We need the end fitting for a gas spring that helps a robot's arm carry its load. The spring always pulls, with 34 to 48 kN, and the fitting rocks on a 40 mm pin whenever the arm moves. It sits in a clevis 56 mm wide, whose floor is 58 mm from the pin's centre.

A sealed roller bearing, 40 × 68 × 38, goes in the middle of the fitting and must not wander sideways. Loose spacers with 67 mm flanges, 5 mm wide, will lie beside it, starting 3.5 mm from its faces; the fitting should guide them. The spring ends in an M24 stud, 30 mm long, whose shoulder stands 85 mm from the pin's centre. Dust and splashes reach it. Each robot takes two, so 400 a year.

Pull on the pin sets the section beside the bore. With a 50 mm outer radius and 54 mm width, the two sides leave about 1700 mm² at the grooves: 48 kN gives 28 MPa. That is low, as it should be for a load that never goes away, and the radius clears the clevis floor by 8 mm.

I mill it from C45 flat bar in two set-ups. The bearing is pressed into one through bore, between two circlip grooves of 71 mm. Outside them the bore runs on and guides the spacers' flanges. The eye is 1 mm clear of the clevis on each side.

A shank 48 mm wide, blended in with 16 mm radii, takes the M24 thread, 32 mm deep. The drill stops about 10 mm short of the bearing's bore. Blackening doesn't upset the fits, but it keeps splashes from rusting the steel only while it holds oil. So the eye is oiled after blackening, and its outside is wiped with oil again at each service.

The part in CadQuery (millimetres):

```python
"""Balancer eye."""

import math
import cadquery as cq

LEAD_IN = 1  # chamfer at the mouth of a seat
TIGHT = 0.03
PITCHES = {3: 0.5, 4: 0.7, 5: 0.8, 6: 1, 8: 1.25, 10: 1.5, 12: 1.75, 16: 2, 24: 3}  # ISO 261 coarse

# full-complement cylindrical roller bearing SL04 5008, 40 x 68 x 38, 2RS, sealed and greased for life
EYE_BEARING_D, EYE_BEARING_WIDTH = 68, 38
# circlip for a bore, DIN 472
EYE_CIRCLIP_GROOVE, EYE_CIRCLIP_SLOT = 71, 2.65
EYE_R, EYE_W, EYE_L, EYE_SHANK = 50, 54, 85, 48
STUD_D = 24
EYE_DEPTH = 32

NECK_R, CORNER_R = 16, 3
neck_x, neck_y = EYE_R + 8, EYE_SHANK / 2 + NECK_R
half = EYE_SHANK / 2

# the straight flank between the eye and the hollow of the neck
slope = math.asin((EYE_R + NECK_R) / math.hypot(neck_x, neck_y)) - math.atan2(neck_y, neck_x)
eye_x, eye_y = EYE_R * math.sin(slope), EYE_R * math.cos(slope)
flank_x, flank_y = neck_x - NECK_R * math.sin(slope), neck_y - NECK_R * math.cos(slope)

eye = (
    cq.Workplane("XY", origin=(0, 0, -EYE_W / 2))
    .moveTo(eye_x, -eye_y)
    .lineTo(flank_x, -flank_y)
    .tangentArcPoint((neck_x, -half), relative=False)
    .lineTo(EYE_L - CORNER_R, -half)
    .tangentArcPoint((EYE_L, CORNER_R - half), relative=False)
    .lineTo(EYE_L, half - CORNER_R)
    .tangentArcPoint((EYE_L - CORNER_R, half), relative=False)
    .lineTo(neck_x, half)
    .tangentArcPoint((flank_x, flank_y), relative=False)
    .lineTo(eye_x, eye_y)
    .threePointArc((-EYE_R, 0), (eye_x, -eye_y))
    .close()
    .extrude(EYE_W)
)

# bearing seat
seat_d = EYE_BEARING_D - TIGHT
eye = eye.faces(">Z").workplane(origin=(0, 0, 0)).cskHole(seat_d, seat_d + 2 * LEAD_IN, 90)

# stud: the thread, and the drill before the tap
pitch = PITCHES[STUD_D]
pilot_d = round(STUD_D - pitch + 0.01, 1)
eye = eye.faces(">X").workplane(origin=(0, 0, 0)).cboreHole(pilot_d, STUD_D, EYE_DEPTH, EYE_DEPTH + 3 * pitch)

# circlip's grooves
for z in (EYE_BEARING_WIDTH / 2, -EYE_BEARING_WIDTH / 2 - EYE_CIRCLIP_SLOT):
    eye = eye.cut(cq.Workplane("XY", origin=(0, 0, z)).circle(EYE_CIRCLIP_GROOVE / 2).extrude(EYE_CIRCLIP_SLOT))

result = eye
```
